- The forearm of a palletizing robot. It swings on the elbow, carries the wrist, and is driven at its tail by a rod.
- Datum: elbow axis, x toward the wrist, y up, z along the axes from the middle plane.
- Elbow: fork 152 mm wide inside, 50 mm shaft, two bearings 32010 with 8 mm seals.
- Wrist at x = 1,025: fork 116 mm inside, 40 mm shaft, two bearings 32008 with 8 mm seals, greased through an M6 nipple on top.
- Rod at (−414, −22): eye 42 mm wide, its middle at z = 22; 44 mm pin, locked by an M6 screw 31 mm from its axis, toward the elbow.
- A stop pad, 70 × 30 mm, meets the tail from below at (−222, −6).
- Loads: at the wrist 3 kN down and 10 kN along the arm; at the tail 22 kN square to it and up to 55 kN along it.
- A 25 mm cable bundle must run inside, in from below near the elbow and out before the wrist.
- On top, two cable plates, 120 × 50 mm, each on two M6 screws 90 mm apart: one at (778, 112), one at (−278, 98) that rises 25° toward the elbow. The bundle's clamp hangs under the first on an M8 bolt, its seat 28 mm below the plate.
- Four M12 holes for equipment in the +z side.
- 600 a year.

Three pivots, a cable duct and high stiffness at low weight call for a hollow casting: ductile iron, cored in sand, with walls of about 10 mm.

The box is deepest near the elbow and tapers to the wrist. At x = 450 it is 133 × 118 mm. There, with its corners rounded, 3 kN × 0.575 m gives about 12 MPa, and the 10 kN along the arm, 82 mm off the box's middle, adds 8 MPa. At the tail's root, x = −130, (22 kN × 0.28 m + 55 kN × 0.1 m) / 213 cm³ + 55 kN / 53 cm² is about 65 MPa. Stiffness sets the section, not strength.

The elbow hub is 144 mm wide and the wrist end 110 mm, which leaves 4 and 3 mm a side in their forks. The bearings sit at the outer ends of each hub, as far apart as their seals allow. The tail is a clevis with a 48 mm gap, 3 mm clear of the rod's eye on each side.

An opening in the underside lets the cables in. Three long slots go through both side walls; the last one lets the cables out. All pivots of a side are bored in one set-up, so that they stay parallel.

The part in build123d (millimetres):

```python
"""Upper arm."""

import functools
import math
from typing import NamedTuple
from build123d import *

def polar(r, angle, about=(0, 0)):
    return (about[0] + r * math.cos(math.radians(angle)), about[1] + r * math.sin(math.radians(angle)))


def on_z(z, points=((0, 0),)):
    return [(x, y, z) for x, y in points]


class Holes(NamedTuple):
    """Like holes: where their mouths lie, and the way out of the metal."""

    name: str
    kind: str  # drill, tap, ream, recess, or seat (a bored fit with a lead-in)
    out: str
    at: list
    d: float
    depth: float
    through: bool = False
    opened: float = 0  # the diameter that is already open
    pitch: float = 0  # of a fine thread


class Bearing(NamedTuple):
    bore: float
    outside: float
    width: float


WAYS = {"+X": (1, 0, 0), "-X": (-1, 0, 0), "+Y": (0, 1, 0), "-Y": (0, -1, 0), "+Z": (0, 0, 1), "-Z": (0, 0, -1)}
PITCH = {3: 0.5, 4: 0.7, 5: 0.8, 6: 1, 8: 1.25, 10: 1.5, 12: 1.75, 16: 2, 24: 3}
DRAFT = 1.5
LEAD_IN = 0.8
SNUG = 0.03  # interference of the bearings' outer rings, on the diameter
UPPER_ARM = 1025
CRANK, TAIL_ANGLE = 415, 183
TAIL = polar(CRANK, TAIL_ANGLE)
ELBOW_BEARING = Bearing(50, 80, 20)
WRIST_BEARING = Bearing(40, 68, 19)
TAIL_STOP = (-222, -6)
UPPER_ROWS = [(TAIL[0], -62, 22, -23, 67, 12), (-330, -32, 52, -25, 66, 14), (-240, -2, 98, -42, 65, 20), (-130, 4, 158, -62, 66, 26), (0, -14, 187, -66, 66, 30),
              (120, -4, 190, -66, 66, 30), (260, 20, 177, -64, 64, 30), (450, 16, 149, -59, 59, 28), (645, 2, 119, -55, 55, 26), (850, -18, 88, -52, 52, 24), (UPPER_ARM, -44, 48, -49, 49, 20)]
UPPER_ROOM = [(-235, 18, 80, -26, 48, 14), (-130, 15, 146, -51, 56, 17), (0, -2, 177, -56, 56, 21), (120, 7, 180, -56, 56, 21), (260, 30, 167, -54, 54, 21),
              (450, 26, 139, -49, 49, 19), (645, 12, 109, -45, 45, 17), (850, -8, 78, -42, 42, 15), (958, -20, 52, -39, 39, 14)]
UPPER_SLOTS = [((95, 94), 194, -4), ((628, 62), 128, -7), ((878, 33), 122, -7)]
UPPER_SLOT = 38
ELBOW_HUB, ELBOW_FACE, ELBOW_SHOULDER = 66, 72, 42
ELBOW_CORE, PIVOT_CORE = 72, 60
NOSE, NOSE_FACE, NOSE_SHOULDER = 55, 55, 26
SIDE_HOLES = [(240, 114), (242, 77), (717, 70), (717, 40)]
TAIL_POCKET = ((-297, 27), 42, 22)
CABLE_PLATE, CABLE_PLATE_SCREWS = (120, 50, 3), (-45, 45)
UPPER_PAD = (778, 112)
TAIL_PAD = (-278, 98)
TAIL_PAD_SLOPE = 25
BUNDLE_SEAT = 28
ROD_PLANE = 22
ROD_EYE = 51
CLEVIS_IN = 24
CLEVIS_OUT = 50
PIN_SEAT = 44
PIN_LOCK = (31, 0)


def evened(rows, count):
    """Rows at even steps, on curves that pass through the given ones without overshoot."""
    rates = [[(v - u) / (b[0] - a[0]) for u, v in zip(a, b)] for a, b in zip(rows, rows[1:])]
    slopes = [rates[0], *([2 * p * q / (p + q) if p * q > 0 else 0 for p, q in zip(a, b)] for a, b in zip(rates, rates[1:])), rates[-1]]
    for i in range(count):
        x = rows[0][0] + (rows[-1][0] - rows[0][0]) * i / (count - 1)
        k = max(k for k in range(len(rates)) if rows[k][0] <= x + 1e-9)
        h = rows[k + 1][0] - rows[k][0]
        t = (x - rows[k][0]) / h
        yield [(1 + 2 * t) * (1 - t) ** 2 * a + t * (1 - t) ** 2 * h * p + t * t * (3 - 2 * t) * b + t * t * (t - 1) * h * q
               for a, b, p, q in zip(rows[k], rows[k + 1], slopes[k], slopes[k + 1])]


def lean(height):
    return abs(height) * math.tan(math.radians(DRAFT))


def corner_arc(before, p, after):
    """Start, middle and end of the arc that rounds the corner p."""
    at = Vector(*p[:2])
    if len(p) < 3 or not p[2]:
        return [at]
    a, b = ((Vector(*q[:2]) - at).normalized() for q in (before, after))
    half = math.radians(a.get_angle(b)) / 2
    return [at + a * (p[2] / math.tan(half)), at + (a + b).normalized() * (p[2] / math.sin(half) - p[2]), at + b * (p[2] / math.tan(half))]


def outline(points):
    """A face through corners (x, y) or (x, y, radius)."""
    if sum(a[0] * b[1] - a[1] * b[0] for a, b in zip(points, [*points[1:], points[0]])) < 0:
        points = points[::-1]
    arcs = [corner_arc(*three) for three in zip([points[-1], *points], points, [*points[1:], points[0]])]
    edges = []
    for arc, following in zip(arcs, [*arcs[1:], arcs[0]]):
        edges += [Edge.make_three_point_arc(*arc)] if len(arc) > 1 else []
        edges.append(Edge.make_line(arc[-1], following[0]))
    return Face(Wire(edges))


def limb(rows, count=15):
    """A smooth body along x through rounded sections that lean in from the parting."""
    parted = all(row[3] < 0 < row[4] for row in rows)
    sections = []
    for x, y0, y1, z0, z1, r in evened(rows, count):
        mid = 0 if parted else (z0 + z1) / 2
        a, b = lean(z0 - mid), lean(z1 - mid)
        face = outline([(y0, mid), (y0 + a, z0, r), (y1 - a, z0, r), (y1, mid), (y1 - b, z1, r), (y0 + b, z1, r)]).face()
        sections.append(Plane.YZ.offset(x) * face)
    with BuildPart() as part:
        loft(sections)
    return part.part


def revolved(profile):
    """A body about z; a third number rounds a corner."""
    with BuildPart() as part:
        revolve(Plane.XZ * outline(profile), Axis.Z)
    return part.part


def boss(at, r, z0, z1, seam=0):
    """A cast barrel along z, widest at the parting."""
    heights = [z0, 0, z1] if z0 < 0 < z1 else [z0, z1]
    return Pos(*at) * Rot(0, 0, seam) * revolved([(0, z0), *[(r - lean(z), z) for z in heights], (0, z1)])


def slab(points, z0, z1, edge=0, plane=Plane.XY):
    """A flat body with rounded rims."""
    shape = outline(points) if isinstance(points, list) else points
    with BuildPart() as part:
        with BuildSketch(plane.offset(z0)):
            add(shape)
        extrude(amount=z1 - z0)
        if edge:
            fillet(part.faces().filter_by(plane).edges(), edge)
    return part.part


def block(*levels):
    """A drafted block through levels (z, x from and to, y from and to, corner radius)."""
    sections = [Pos(0, 0, z) * outline([(x0, y0, r), (x1, y0, r), (x1, y1, r), (x0, y1, r)]).face() for z, x0, x1, y0, y1, r in levels]
    with BuildPart() as part:
        loft(sections, ruled=True)
    return part.part


def drawn(points, z0, z1, edge=0):
    """An outline drawn with draft to both sides of the parting."""
    shape = outline(points) if isinstance(points, list) else points
    with BuildPart() as part:
        for z in (z0, z1):
            half = extrude(shape, amount=abs(z), taper=DRAFT, mode=Mode.PRIVATE)
            add(half if z > 0 else half.mirror(Plane.XY))
        if edge:
            fillet(part.faces().filter_by(Plane.XY).edges(), edge)
    return part.part


def rounded(at, w, h, r, angle=0):
    with BuildSketch() as sketch:
        with Locations(at):
            if 2 * r < h:
                RectangleRounded(w, h, r, rotation=angle)
            else:
                SlotOverall(w, h, rotation=angle)
    return sketch.sketch


def blend(part, body, radius=4):
    """Adds a body, with a fillet where it meets the others."""
    add(body)
    fillet(part.edges(Select.NEW), radius)


def tap_drill(holes):
    core = holes.d - (holes.pitch or PITCH[holes.d])
    return round(core + 0.001, 1)


def sink(features):
    """Cuts holes into the piece that is being built."""
    cutters = []
    for h in features:
        r, past = h.d / 2, 0.5 * h.through
        side = [(r, 0.5), (r, -h.depth - past)]
        if h.kind in ("seat", "ream"):
            side[:1] = [(r + LEAD_IN, 0.5), (r + LEAD_IN, 0), (r, -LEAD_IN)]
        if h.kind == "tap" and not h.through:
            side += [(tap_drill(h) / 2, -h.depth), (tap_drill(h) / 2, -h.depth - 3 * (h.pitch or PITCH[h.d]))]
        cutter = revolved([(0, 0.5), *side, (0, side[-1][1])])
        cutters += [Plane(p, z_dir=WAYS.get(h.out, h.out)).location * Rot(0, 0, 37) * cutter for p in h.at]
    if cutters:
        add(cutters, mode=Mode.SUBTRACT)


def moved(points, by):
    return [(by[0] + x, by[1] + y) for x, y in points]


def cable_pad(at, slope=0):
    """A raised pad for a cable plate on a link's back."""
    length, width, _ = CABLE_PLATE
    with BuildPart() as part:
        with BuildSketch(Plane.XZ):
            SlotOverall(length, width - 10)
        extrude(amount=32)
    return Pos(*at) * Rot(0, 0, slope) * part.part


def pad_holes(at, slope=0):
    out = (*polar(1, 90 + slope), 0) if slope else "+Y"
    return Holes("cable plate screws", "tap", out, on_z(0, [polar(x, slope, at) for x in CABLE_PLATE_SCREWS]), 6, 12)


def bundle_hole(at):
    return Holes("bundle clamp bolt", "drill", "+Y", on_z(0, [at]), 9, BUNDLE_SEAT, True)


def bundle_seat(at):
    """The boss inside an arm that a bundle clamp is drawn up against."""
    return Pos(*at) * Rot(90, 0, 0) * revolved([(0, 0), (24, 0), (14, BUNDLE_SEAT, 3), (0, BUNDLE_SEAT)])


def clevis_holes(at):
    return [Holes("pin bore", "seat", "+Z", on_z(ROD_PLANE + CLEVIS_OUT, [at]), PIN_SEAT, 2 * CLEVIS_OUT, True),
            Holes("lock screw", "tap", "+Z", on_z(ROD_PLANE + CLEVIS_OUT, moved([PIN_LOCK], at)), 6, 13)]


def bearing_pair(at, bearing, faces, shoulders, cored=0):
    """Two bearing seats back to back; the shoulder between them is cored or drilled."""
    seats = [Holes("bearing seat", "seat", out, on_z(face, at), bearing.outside - SNUG, abs(face - floor), opened=cored) for out, face, floor in zip(("-Z", "+Z"), faces, shoulders)]
    return seats if cored else [*seats, Holes("shoulder bore", "recess", "+Z", on_z(shoulders[1], at), bearing.outside - 7, shoulders[1] - shoulders[0], True)]


UPPER_ARM_HOLES = [
    *bearing_pair([(0, 0)], ELBOW_BEARING, (-ELBOW_FACE, ELBOW_FACE), (-ELBOW_SHOULDER, ELBOW_SHOULDER), ELBOW_CORE - 4),
    *bearing_pair([(UPPER_ARM, 0)], WRIST_BEARING, (-NOSE_FACE, NOSE_FACE), (-NOSE_SHOULDER, NOSE_SHOULDER), PIVOT_CORE - 4),
    *clevis_holes(TAIL),
    Holes("equipment holes", "tap", "+Z", on_z(65, SIDE_HOLES[:2]) + on_z(55, SIDE_HOLES[2:]), 12, 13, True),
    Holes("grease nipple", "tap", "+Y", [(UPPER_ARM, NOSE, 0)], 6, NOSE - PIVOT_CORE / 2, True),
    pad_holes(UPPER_PAD),
    bundle_hole(UPPER_PAD),
    pad_holes(TAIL_PAD, TAIL_PAD_SLOPE),
]


@functools.cache
def upper_arm_skin(stock=0):
    with BuildPart() as part:
        add(limb(UPPER_ROWS, 19))
        blend(part, drawn([(-120, 30), (-44, -44, 20), (36, -52, 20), (235, 40), (0, 60)], -60, 60, 14))  # the web that carries the hub
        blend(part, boss((0, 0), ELBOW_HUB, -ELBOW_FACE - stock, ELBOW_FACE + stock))
        add(boss((UPPER_ARM, 0), NOSE, -NOSE_FACE - stock, NOSE_FACE + stock))
        blend(part, boss(TAIL, ROD_EYE + 2, ROD_PLANE - CLEVIS_OUT - stock, ROD_PLANE + CLEVIS_OUT + stock, 180))
        blend(part, cable_pad(UPPER_PAD))
        blend(part, cable_pad(TAIL_PAD, TAIL_PAD_SLOPE))
        add(Pos(*TAIL_STOP) * Rot(-90, 0, 0) * block((0, -20, 20, -36, 36, 4), (16, -26, 26, -40, 40, 8)))  # meets the stop pad
        add(Pos(0, 0, 70) * drawn(rounded(*TAIL_POCKET, 8, 15), -12, 10, 3), mode=Mode.SUBTRACT)
    return part.part


def upper_arm_cores():
    with BuildPart() as room:
        add(limb(UPPER_ROOM))
        Cylinder(ELBOW_HUB - 8, 200, mode=Mode.SUBTRACT)
        add(bundle_seat(UPPER_PAD), mode=Mode.SUBTRACT)
    slots = [drawn(rounded(at, length + 3, UPPER_SLOT + 3, UPPER_SLOT, angle), -100, 100) for at, length, angle in UPPER_SLOTS]
    clevis = drawn([(-490, 90), (-356, 90), (-354, -8, 30), (-250, -50), (-250, -130), (-490, -130)], ROD_PLANE - CLEVIS_IN, ROD_PLANE + CLEVIS_IN)
    cable_in = slab(rounded((150, 0), 130, 64, 32), -50, 80, plane=Plane.XZ)
    return [room.part, *slots, clevis, cable_in, boss((0, 0), ELBOW_CORE / 2, -105, 105), boss((UPPER_ARM, 0), PIVOT_CORE / 2, -90, 90)]


blank = upper_arm_skin()
features = UPPER_ARM_HOLES
cores = upper_arm_cores()

with BuildPart() as part:
    add(blank)
    if cores:
        add(cores, mode=Mode.SUBTRACT)
    sink(features)

result = part.part
```
